Two flat hub plates of a drone, each 2.5 mm thick with 4.5 mm holes, must be held 66 mm apart at eight places. The upper one is squeezed in its plane by 1.2 kN from each arm, and the spacer keeps it from bowing; 2 % of that force, about 25 N of push or pull, is a fair bracing load. Four of the eight stand with their centres only 7 mm from the edge of the battery's opening and must not reach into it. The craft vibrates and gets damp; 8,000 spacers are needed a year.

With 25 N to carry, strength does not size this piece; the thread does. An M4 thread in a bar 8 mm across leaves 2 mm of wall round it, and the 4 mm radius stays 3 mm clear of the battery's opening.

It is aluminium 6061-T6 bar, faced to 66 mm in the lathe. Facing matters, because the length sets the gap between the plates. Both ends are tapped, so each plate can be screwed on or taken off alone; a through bolt with a loose tube would fall apart when one plate is lifted.

The thread is 9 mm deep. A 10 mm screw through a 2.5 mm plate enters 7.5 mm, nearly twice its diameter, and does not bottom. The holes are drilled 11.1 mm deep to give the tap room, which leaves the middle solid.

CAD program (FreeCAD, mm):

```python
"""Hub post."""

import FreeCAD as App
import Part
from FreeCAD import Vector

CORE_D = {3: 2.5, 4: 3.3, 5: 4.2, 6: 5, 8: 6.8}  # ISO 261 coarse threads
PITCH = {3: 0.5, 4: 0.7, 5: 0.8, 6: 1, 8: 1.25}
PLATE_IN = 33
POST_D = 8


def tapped(at, along, m, deep):
    """A coarse metric hole; a blind one is drilled three pitches further."""
    core = Part.makeCylinder(CORE_D[m] / 2, deep + 3 * PITCH[m], at, along)
    tap = Part.makeCylinder(m / 2, deep, at, along)
    return core.fuse(tap)


POST_HOLES = [tapped(Vector(0, 0, s * PLATE_IN), Vector(0, 0, -s), 4, 9) for s in (1, -1)]

post = Part.makeCylinder(POST_D / 2, 2 * PLATE_IN, Vector(0, 0, -PLATE_IN))
for hole in POST_HOLES:
    post = post.cut(hole)

result = post.removeSplitter()
Part.show(result)
```
